When a hull tube slides over a loaded equipment rack of about 100 kg, something must keep the rack's metal off the tube's bore. The bore has a radius of 250 mm. The rack ends in 6 mm plates of 247.5 mm radius, fixed at one end, while the free end may rest on two of these parts, about 300 N each. Each plate carries two on its inner face, and each is held by an M6 countersunk screw that comes through the plate and reaches 14 mm past it, 236 mm from the hull's axis and 32° to one side of the bottom. The corner of a square rail lies 15 mm from that screw's axis. The part slides over 700 mm at each assembly, in dry air. 32 are needed a year.

Acetal slides on aluminium without scoring it, needs no grease near the electronics, and holds a thread. A plain round piece is enough: it is parted from 25 mm rod, so the rod's own surface does the sliding and only the ends are worked.

At 236 mm from the axis, a 12.5 mm radius reaches 248.5 mm. That is 1 mm beyond the plate, so the shoe touches first, and 1.5 mm inside the bore, so the tube passes freely once the rack is centred. On the other side it clears the rail's corner by 2.5 mm.

The length of 30 mm spreads the 300 N and gives room for an M6 thread 17 mm deep, more than the screw's 14 mm. The tube comes on from the rack's free end. There the plate enters the bore ahead of the shoe, so the tube must be held within 2.5 mm of centre until the plate is in; the 1.5 mm chamfer at the shoe's plate end then leads it over edges in the bore. At the rack's fixed end the shoe's free end meets them first, and has a 3 mm chamfer. Being round, it can be turned to a fresh side when it wears.

The part in build123d (millimetres):

```python
"""Rack shoe. Z is its own axis, and its screw's, not the hull's; z = 0 lies on the plate, and the free end is at z = 30."""

import math
from typing import NamedTuple
from build123d import *

PITCH = {2.5: 0.45, 3: 0.5, 4: 0.7, 5: 0.8, 6: 1, 8: 1.25, 10: 1.5, 12: 1.75, 16: 2, 20: 2.5}  # ISO 261
DRILL_POINT = 118


class Arc(NamedTuple):
    """A corner of a section that is reached along an arc; a positive radius turns left."""

    r: float
    z: float
    radius: float


class Holes(NamedTuple):
    """Equal holes. Each place lies on the face, with Z pointing out of the metal."""

    places: list
    d: float
    depth: float
    blind: bool = False
    tap: float = 0
    pitch: float = 0
    thread: float = 0
    sink: float = 0
    seat: tuple = ()
    ream: bool = False
    flat: bool = False


def tapped(places, size, depth, pitch=0, through=False, relief=2):
    pitch = pitch or PITCH[size]
    drilled = depth if through else round(depth + relief * pitch, 1)
    return Holes(places, round(size - pitch + 0.01, 1), drilled, not through, size, pitch, depth)


def facing(point, way):
    """A place whose Z points that way."""
    return Location(Plane(point, x_dir=(1, 0, 0), z_dir=way) if abs(way[0]) < 1e-9 else Plane(point, z_dir=way))


def on_face(points, z, way=1):
    return [facing((x, y, z), (0, 0, way)) for x, y in points]


HULL_WALL = 15
HULL_WALLS = (13, HULL_WALL, HULL_WALL)  # bought turned and bored to +-0.3, which is +-2.7 kg in all; the aft wall holds no threads
SHOE_D = 25
SHOE_L = 30
AFT_SHOE_D = SHOE_D + 2 * (HULL_WALL - HULL_WALLS[0])
RACK_SHOE, AFT_SHOE = ([(0, 0), (d / 2, 0, 1.5), (d / 2, SHOE_L, 3), (0, SHOE_L)] for d in (SHOE_D, AFT_SHOE_D))
SHOE_HOLES = [tapped(on_face([(0, 0)], 0, -1), 6, 17)]


def chamfered(section):
    """A section's corners as (r, z, radius of the arc that reaches it), with its chamfers cut."""
    out = []
    for before, corner, after in zip(section[-1:] + section[:-1], section, section[1:] + section[:1]):
        if isinstance(corner, Arc):
            out.append(tuple(corner))
        elif len(corner) == 2:
            out.append((*corner, 0))
        else:
            for other in (before, after):
                share = corner[2] / math.dist(corner[:2], other[:2])
                out.append((corner[0] + (other[0] - corner[0]) * share, corner[1] + (other[1] - corner[1]) * share, 0))
    return out


def section_sketch(section, grooves=()):
    points = chamfered(section)
    with BuildSketch(Plane.XZ) as sketch:
        with BuildLine():
            for start, end in zip(points[-1:] + points[:-1], points):
                if end[2]:
                    RadiusArc(start[:2], end[:2], -end[2])
                else:
                    Line(start[:2], end[:2])
        make_face()
        for groove in grooves:
            with Locations(((groove.root + groove.mouth) / 2, (groove.z0 + groove.z1) / 2)):
                Rectangle(abs(groove.mouth - groove.root), groove.z1 - groove.z0, mode=Mode.SUBTRACT)
    return sketch.sketch


def turn(section, grooves=(), mode=Mode.ADD):
    """Revolves a section about Z in the part being built."""
    revolve(section_sketch(section, grooves), Axis.Z, mode=mode)


def drill(patterns):
    """Cuts patterns of holes in the part being built. Threads are plain, at their major diameter."""
    for holes in patterns:
        r = holes.d / 2
        if holes.sink:
            mouth = [(holes.sink / 2 + 2, 2), (r, r - holes.sink / 2)]
        elif holes.seat:
            mouth = [(holes.seat[0] / 2, 1), (holes.seat[0] / 2, -holes.seat[1]), (r, -holes.seat[1])]
        elif holes.tap:
            mouth = [(holes.tap / 2, 2), (holes.tap / 2, -holes.thread), *[(r, -holes.thread)] * holes.blind]
        else:
            mouth = [(r, 0.4)]
        point = (holes.blind and not holes.flat) * r / math.tan(math.radians(DRILL_POINT / 2))
        bottom = [(r, -holes.depth)] * (holes.blind or not holes.tap) + [(0, -holes.depth - point)]
        with BuildPart() as cutter:
            turn([(0, mouth[0][1]), *mouth, *bottom])
        add([place * cutter.part.solid() for place in holes.places], mode=Mode.SUBTRACT)


section = RACK_SHOE
grooves = ()
holes = SHOE_HOLES

with BuildPart() as piece:
    turn(section, grooves)
    drill(holes)

result = piece.part
```
